- Sprung contact that carries pulses of up to 250 A and 500 V into one side of a disposable cartridge.
- Datum: x from the middle of the cartridge slot, z forward from the rear floor of the plastic dock.
- Dock: a round well, 9 mm wide and 26.5 mm deep, centred at x 7.7, opens into the slot. An M3 thread at x 20 in the floor also clamps the cable's ring terminal.
- Contact tip: brass, 6 mm across and 2.9 mm high, soldered on at z 21.5. Its dome rests at x 3.6 in the empty slot.
- Cartridge: its electrode's flank is at x 5.0, so the tip is pushed 1.4 mm outward. It should then press with about 11 N; two leaves together must let the cartridge in with under 30 N.
- A silicone bung closes the well round the leaf from z 2 to z 6.
- Wiped with ethanol nearby.
- 200 a year, two per instrument.

This part is spring and conductor at once, which suits phosphor bronze. It is laser-cut from 0.91 mm strip, bent once, tumbled and gold-plated so that the face under the cable's terminal stays clean.

- **Upright.** Its inner face stands at x 6.5, which puts the 2.9 mm tip at x 3.6. It ends at z 25, 0.5 mm past the tip's edge and 1.5 mm short of the well's end.
- **Force.** Upright and foot bend together, at an estimated 7.9 N/mm. Over 1.4 mm that gives 11 N, to be tested. At the corner the stress is 11 x 22 / (6.5 x 0.91² / 6) = 270 MPa, about half of what hard bronze springs back from.
- **Width.** At 6.5 mm it can move 3.4 mm outward before its edges meet the round well. Its section of 5.9 mm² carries 42 A/mm² at 250 A, which only short pulses allow.
- **Bend.** The inside radius is 1.9 mm, about twice the thickness, so that hard strip does not crack.
- **Foot.** It runs 5 mm past the centre of the 3.2 mm screw hole.

The model, in FreeCAD:

```python
"""Contact leaf."""

import math

import FreeCAD as App
import Part
from FreeCAD import Vector

LEAF_X = 6.5
LEAF_T = 0.91
LEAF_W = 6.5
LEAF_L = 25
LEAF_SCREW = 20


def bent(x, length, end, t, radius):
    """The section of a sheet that runs down its outside at x, then along to end, with this outside radius."""
    y = -LEAF_W / 2
    inner = radius - t
    cx, cz = x + radius, -t + radius  # centre of the bend
    d = math.sqrt(0.5)

    def p(px, pz):
        return Vector(px, y, pz)

    edges = [
        Part.LineSegment(p(x, length), p(x, cz)),
        Part.Arc(p(x, cz), p(cx - radius * d, cz - radius * d), p(cx, -t)),
        Part.LineSegment(p(cx, -t), p(end, -t)),
        Part.LineSegment(p(end, -t), p(end, 0)),
        Part.LineSegment(p(end, 0), p(cx, 0)),
        Part.Arc(p(cx, 0), p(cx - inner * d, cz - inner * d), p(x + t, cz)),
        Part.LineSegment(p(x + t, cz), p(x + t, length)),
        Part.LineSegment(p(x + t, length), p(x, length)),
    ]
    return Part.Face(Part.Wire([e.toShape() for e in edges]))


leaf = bent(LEAF_X, LEAF_L, LEAF_SCREW + 5, LEAF_T, LEAF_T + 1.9).extrude(Vector(0, LEAF_W, 0))
leaf = leaf.cut(Part.makeCylinder(1.6, 1, Vector(LEAF_SCREW, 0, 0), Vector(0, 0, -1)))

result = leaf
Part.show(result)
```
